- This shaft carries a valve actuator's quarter turn up through a sealed switch box, to two switch cams and a position indicator. Heights in mm are from the box's foot.
- Drive: a slot 4 wide and 4 deep across the pinion's end, whose top is at -3.5.
- Bushes of 10 mm bore at 6 to 14 and 55 to 63. Plain 10 mm bores for sealing at 0 to 6 and 63 to 69.
- Two cam hubs, bore 10.05, with 2 mm cross pins at 16.65 and 35.95, square to the slot. The lower hub ends at 14.15, above a fixed boss at 14.
- The indicator's socket has flats 7.2 apart, parallel to the slot, and rests on the shaft's end at 88. It comes off with the screwed cover, whose thread takes the last 8.5 mm. The shaft must stay down.
- 50,000 cycles against seal drag and two microswitch levers.
- Hosed pump room, IP65; the lower end is outside the seals.
- 3,000 a year.

The lower end gets hosed, so the shaft is stainless. I choose 303 because it turns freely.

It is 9.95 mm in diameter over its whole 95 mm, without a shoulder, as hubs and bushes slide on over the ends. Both ends have 0.8 mm chamfers.

- **Tang:** 3.95 mm thick in the 4 mm slot. It stops 0.5 mm above the slot's floor, so the pinion doesn't carry the shaft.
- **Seals:** two grooves with a 7.6 mm root, for 7.5 x 1.5 O-rings. In a 10 mm bore that leaves 1.2 mm for 1.5 mm of cord, a squeeze of 20%.
- **Staying down:** a groove with an 8 mm root, just under the foot, takes a clip. The clip stops the shaft from rising with the cover, and the lower cam hub stops it from dropping.
- **Indicator:** two flats, 7 mm across and 16 mm long. That is nearly twice the thread's 8.5 mm, so the indicator is keyed before the cover starts to screw down.

The part in CadQuery (millimetres):

```python
"""Box shaft."""

import cadquery as cq

SIDES = (1, -1)

FIT = 0.05
ACTUATOR_H = 108
DECK_Z = ACTUATOR_H / 2
PINION_TOP = DECK_Z + 20
SLOT = 4
BRACKET_H = 23.5
BOX_SHAFT_D = 10
SWITCH_T = 10.3
SWITCH_Z = 16
CAM_T = 4
CAM_GAP = 7.3
SPLINE_L = 2
CAM_MIDDLE, CAM_SEAT = SWITCH_Z + SWITCH_T, CAM_GAP / 2 + CAM_T - SPLINE_L
HUB_PIN_D, HUB_PIN_Z = 2, 4
SHAFT_PIN_HOLES = [(0, CAM_MIDDLE + s * (CAM_SEAT + HUB_PIN_Z)) for s in SIDES]
TANG_Z = PINION_TOP - DECK_Z - BRACKET_H
SHAFT_BOTTOM, SHAFT_TOP, SHAFT_FLATS, SHAFT_FLAT_L = TANG_Z - SLOT + 0.5, 88, 7, 16  # the rotor is on the flats before the cover's thread starts
TANG = SLOT - FIT
SHAFT_GROOVES = [(7.6, 2, 2), (7.6, 65, 2), (8, -1.15, 1.05)]  # two O-rings; DIN 6799 clip


def ring(bore, outside, length, z=0):
    return cq.Workplane("XY", origin=(0, 0, z)).circle(outside / 2).circle(bore / 2).extrude(length)


def beyond_flats(across_x, across_y, z0, z1):
    """What is milled off a shaft to leave two or four flats."""
    return (
        cq.Workplane("XY", origin=(0, 0, z0))
        .circle(across_x + across_y)
        .rect(across_x, across_y)
        .extrude(z1 - z0)
    )


shaft = (
    cq.Workplane("XY", origin=(0, 0, SHAFT_BOTTOM))
    .circle((BOX_SHAFT_D - FIT) / 2)
    .extrude(SHAFT_TOP - SHAFT_BOTTOM)
    .faces("<Z or >Z")
    .edges()
    .chamfer(0.8)
)

for root, z, width in SHAFT_GROOVES:
    shaft = shaft.cut(ring(root, root + 12, width, z))

shaft = shaft.cut(beyond_flats(TANG, BOX_SHAFT_D, SHAFT_BOTTOM, SHAFT_BOTTOM + SLOT))  # VDI/VDE 3845 tang
shaft = shaft.cut(beyond_flats(SHAFT_FLATS, BOX_SHAFT_D, SHAFT_TOP - SHAFT_FLAT_L, SHAFT_TOP))

pin_holes = (
    cq.Workplane("YZ")
    .pushPoints(SHAFT_PIN_HOLES)
    .circle(HUB_PIN_D / 2)
    .extrude(BOX_SHAFT_D / 2, both=True)
)

result = shaft.cut(pin_holes)
```
